Steel axle tubes of 70 to 75 mm are lifted by hooked jaws. As a jaw closes, the tube slides up its sloping face until it seats. We want a renewable face for that slope that neither scratches the tube nor makes it stick.

The jaw's seat is flat, 25.4 mm wide along the tube's axis. Measured from the middle of the seat, two M4 threads lie 10 mm up and down the slope, 8 mm deep. The screws are countersunk M4 x 12, with heads 8.96 mm across. There is room for up to 8 mm of thickness and 36 mm along the slope.

The tube presses on the middle with up to 2 kN while it slides. Expect a grip about every 40 s over two shifts, and some oil. A machine has four; with ten machines that makes 40 a year, plus spares.

Acetal slides well on steel, dry or oily, and is softer than the tube, so the pad wears and the axle doesn't. It is cut from 6.35 mm sheet as a plain 34 x 25 mm rectangle: no mould pays at 40 a year, and a spare is quick to make.

The tube touches along a 25 mm line. With 2 kN that is 80 N/mm, and the pressure peaks near √(80 x 3,200 ÷ (π x 35)) = 48 N/mm². That is within acetal's strength but not by much, so wear is to be watched.

The two 4.5 mm holes are countersunk to 9.96 mm, which sets the screw heads 0.5 mm below the surface. That half millimetre is the wear allowance: past it the sliding tube could touch steel. Between the countersinks 10 mm of full face remains where the tube presses. About 6 mm of each screw is left for the jaw.

CAD program (CadQuery, mm):

```python
"""Jaw pad. Slick, so that the tube slides up it until it seats."""

import cadquery as cq

T6 = 6.35
CLEAR = {4: 4.5, 5: 5.5, 6: 6.6, 8: 9, 10: 11, 12: 13.5, 16: 17.5, 20: 22}
SINK_D = {4: 8.96, 6: 13.44}  # ISO 10642
PAD = (34, 25, T6)
PAD_SCREWS = [(-10, 0), (10, 0)]
PAD_SINK = 0.5

result = (
    cq.Workplane("XY")
    .box(*PAD, centered=(True, True, False))
    .faces(">Z")
    .workplane()
    .pushPoints(PAD_SCREWS)
    .cskHole(CLEAR[4], SINK_D[4] + 2 * PAD_SINK, 90)
)
```
